The bridge of a benchtop robot stands on two hollow aluminium columns. Both ends of each column are open and need closing: 2,000 closures a year.

- The column's end is 100 x 30 mm outside, with 1 mm corner radii.
- Its two short walls are 8 mm thick. Each has an M4 thread in its end, 8 deep, on the long centre line and 46 mm from the middle.
- One column carries motor leads. They are laid in from the top, and service must be able to open it again.
- The lower ends hang 30 mm above the bench.
- No load beyond a knock or a hand. Swarf, dust and glue must stay out, and no sharp edge may show.

A moulded plug would need a tool, and would have to grip a cavity whose size varies with the extrusion. The column already offers two threads at each end, so a flat plate is enough: 5052-H32, 2 mm thick, laser-cut and tumbled to take off the edges.

Its outline repeats the column's 100 x 30 mm with the same 1 mm corners, so it ends flush all round. Two 4.5 mm holes, 92 mm apart, give the M4 screws 0.25 mm of play on each side to line the edges up. Two screws also let service open the top without tools inside the column.

The plate is symmetrical both ways, so one piece fits all four ends and cannot be put on wrongly.

CAD program (FreeCAD, mm):

```python
"""Column cap."""

import FreeCAD as App
import Part
from FreeCAD import Vector

CLEARANCE = {3: 3.4, 4: 4.5, 5: 5.5, 6: 6.6, 8: 9.0, 10: 11.0}
column_width = 30
column_depth = 100
column_end = 8
column_cap_t = 2
column_cap_screws = [(column_width / 2, y) for y in (column_end / 2, column_depth - column_end / 2)]


def column_cap_blank():
    corner = Vector(-column_width / 2, -column_depth / 2, 0)
    cap = Part.makeBox(column_width, column_depth, column_cap_t, corner)
    corners = [e for e in cap.Edges if e.BoundBox.ZLength > column_cap_t / 2]
    return cap.makeFillet(1, corners)


def make_column_cap():
    holes = [
        Part.makeCylinder(CLEARANCE[4] / 2, column_cap_t + 2, Vector(0, y - column_depth / 2, -1))
        for _, y in column_cap_screws
    ]
    return column_cap_blank().cut(holes)


result = make_column_cap()
Part.show(result)
```
